- Carries one sprung road wheel of a tracked vehicle. 480 a year.
- Datum: pivot axis and the arm's inboard face; x toward the wheel, y up.
- Pivot shaft at (0, 0) from inboard, wheel spindle at (190, 0) from outboard. Each has a 34.04 mm stub and a 40 mm shoulder, and is of 42CrMo4, quenched and tempered.
- A V-ring's lip, 67 mm across, wipes the inboard face round the pivot.
- A damper sleeve with a 36 mm foot and an M12 screw sits on the inboard face at (115, -65).
- At full bump, a 40 mm round stop is centred at (120.6, 52.7).
- The rotating wheel hub begins 30 mm outboard of the datum face.
- Full bump: 2.6 kN at the wheel, 100 mm outboard; 3.7 kN at the damper, 37.5 mm inboard.
- In turns: 0.8 kN sideways at the ground, 175 mm below the spindle.
- Runs in mud.

Wheel and damper pull on opposite sides of the arm, so it is twisted as well as bent. A flat 20 mm plate of S355 is enough, and at 480 a year laser cutting gives the outline without a forging die. It also leaves 10 mm to the rotating hub.

The damper's 3.7 x 47.5 = 176 N m bends its ear; across the threaded hole that is about 95 MPa. Added to the wheel's 2.6 x 90 = 234 N m, it twists the pivot end: about 57 MPa of shear in 66 x 20 mm. Turning bends the plate sideways with at most 0.8 x 365 = 292 N m, or 66 MPa. A 20 mm radius joins ear and arm.

The pivot boss is 68 mm across because the seal's 67 mm lip needs a face to run on. The upper edge is straight, so the stop meets plain metal. Both 34 mm bores are cut in one set-up to keep wheel and pivot parallel; the shafts are pressed in and welded. Their 42CrMo4 would harden and crack beside a cold weld, so the joint is preheated to about 250 °C, welded with low-hydrogen filler and cooled slowly.

The part in OpenSCAD (millimetres):

```openscad
// Swing arm.

$fn = 96;

ARM_L = 190;
ARM_T = 20;
PIVOT_BOSS_R = 34;
AXLE_BOSS_R = 32;
ARM_BORE = 34;
DAMPER_LUG = [115, -65];
LUG_R = 20;
LUG_ROOT_R = 30;
eps = 0.01;

// A band round circles [x, y, r].
module wrapped(circles) {
    hull()
        for (c = circles)
            translate([c[0], c[1]])
                circle(c[2]);
}

// Plain holes down from the level z, open at both ends.
module holes(points, d, z, depth) {
    for (p = points)
        translate([p[0], p[1], z - depth - eps])
            cylinder(d = d, h = depth + 2 * eps);
}

module blank() {
    // Fillets where the damper lug meets the arm.
    offset(r = -LUG_R)
        offset(delta = LUG_R)
            union() {
                wrapped([[0, 0, PIVOT_BOSS_R], [ARM_L, 0, AXLE_BOSS_R]]);
                wrapped([[DAMPER_LUG[0], 0, LUG_ROOT_R], [DAMPER_LUG[0], DAMPER_LUG[1], LUG_R]]);
            }
}

module swing_arm() {
    difference() {
        linear_extrude(ARM_T)
            blank();
        holes([[0, 0], [ARM_L, 0]], ARM_BORE, ARM_T, ARM_T);
        holes([DAMPER_LUG], 12, ARM_T, ARM_T);
    }
}

swing_arm();
```
